An anti-roll bar is bolted to the side of a suspension link, and this piece carries each bolt through the link. The link is a horizontal steel tube, 22 mm outside with a 2.5 mm wall.

Measured from the link's axis, the bar's flat end has its face 23.6 mm inboard. An M8 bolt passes through the bar and straight across the link, and its nut sits on the outboard side. Two such bolts stand 40 mm apart on each link.

Tightening the bolt must not flatten the tube. At full roll the bar twists with up to about 109 N m, so each bolt position is pushed up or down with 2.7 kN at the bar's face. Road spray reaches it. Four per vehicle, 800 a year.

The bolt's pull has to bypass the thin link, so a sleeve goes right through it and is welded in. Bar and nut then clamp on the sleeve's ends.

It is 38 mm long: 23.6 mm inboard to meet the bar and 14.4 mm outboard. That leaves 3.4 mm outside the link for the weld and the nut's seat.

Round tube of 14 mm with a 9 mm bore passes the M8 bolt with 1 mm to spare. The bar pushes 12.6 mm away from the link's surface. This bends the sleeve with 2,700 × 12.6 = 34 N m, or about 150 MPa. At a friction of 0.2 it takes 13.5 kN of bolt pull to hold the bar against 2.7 kN, so the bolt is set to 15 kN, which holds 3 kN. Over 90 mm² that adds 166 MPa of compression. With the bending, the sleeve is loaded to about 320 MPa, so its steel is S355, with a yield of 355 MPa. S235 yields at 235 MPa and would bear a bolt pull of only 7 kN. That holds 1.4 of the 2.7 kN, so from about half of full roll the bar could shift by the bolt's play. The friction is the weak spot to test: below 0.18 the bar can still shift at full roll.

A square saw cut finishes each end.

The model, in CadQuery:

```python
"""Link sleeve, of steel S355. z runs outboard from the end that meets the bar; the link's axis crosses at z = 23.6."""

import cadquery as cq

LINK_SLEEVE_D = 14
LINK_SLEEVE_BORE = 9
LINK_SLEEVE_L = 38

result = (
    cq.Workplane("XY")
    .circle(LINK_SLEEVE_D / 2)
    .circle(LINK_SLEEVE_BORE / 2)
    .extrude(LINK_SLEEVE_L)
)
```
